At the top of each leg upright of a walking frame, this part houses the hip bearing. Its axis runs across the frame, between two plates whose faces stand 20 mm either side of the leg's middle plane. It takes two flanged bushes, 25 mm bore, 28 mm outside, 16.5 mm long over a flange 1.5 mm thick and 35 mm across, which turn on a 25 mm pin. The upright below is a steel tube, 28 mm fore and aft and 33 mm across, with its middle 0.5 mm from that plane toward the user, and a handle rail lies on top with its underside at most 20 mm above the axis. The leg swings 10° ahead and 11.5° behind, and the hanging side of the frame tilts the joint sideways with up to 250 N m. The yearly need is 400.

The sideways moment wants the two bushes as far apart as the 40 mm gap allows. Two flanges take 3 mm, and I leave 0.4 mm of end play, so the sleeve is 36.6 mm long. Each bush reaches 15 mm into it, and its seat backs the last 13.3 mm, behind a 1.7 mm chamfer. The middles of these backed lengths are 19.9 mm apart, and 250 N m puts 12.6 kN on each.

I turn it from thick-walled S235 tube, which welds readily to the upright. At 36 mm outside, the wall round the 28 mm seats is 4 mm. After a 0.5 mm outer chamfer each end face is 35 mm across, so it backs the flange out to its rim. The rail rests 18 mm above the axis.

Welding pulls the bore out of round, so only the ends and outer chamfers are finished first. The H7 seats are bored in one pass once the sleeve is in the upright, which also keeps both bushes in line. A 1.7 mm chamfer at each mouth leads them in and clears the bend under the flange, which has a radius of about 1 mm. With a 0.5 mm chamfer the bend would meet the seat's edge with the flange still 0.5 mm off the end face; both ends together would take 1 mm, and the end play is only 0.4 mm. Between the mouth and the outer chamfer, a flat 1.8 mm wide is left for the flange to rest on.

CAD program (build123d, mm):

```python
"""Hip sleeve, drawn with its seats bored.

The hip's axis is Z. One end face lies at z = 0, and the middle of the gap between the plates at z = 18.3.
"""

from build123d import *

EDGE = 0.5  # outer chamfer
MOUTH = 1.7  # lead-in chamfer, clear of the bend under a bush's flange
HIP_BUSH = (25, 28, 16.5, 35)
HIP_SLEEVE_D, HIP_SLEEVE_L = 36, 36.6


def half_section(corners):
    """The section of a turned piece, from (radius, height) corners."""
    with BuildSketch(Plane.XZ) as section:
        Polygon(*corners, align=None)
    return section.sketch


def bush_section(outer, bore, length):
    r, b = outer / 2, bore / 2
    return half_section([(b + MOUTH, 0), (r - EDGE, 0), (r, EDGE), (r, length - EDGE), (r - EDGE, length), (b + MOUTH, length), (b, length - MOUTH), (b, MOUTH)])


with BuildPart() as sleeve:
    revolve(bush_section(HIP_SLEEVE_D, HIP_BUSH[1], HIP_SLEEVE_L), Axis.Z)

result = sleeve.part
```
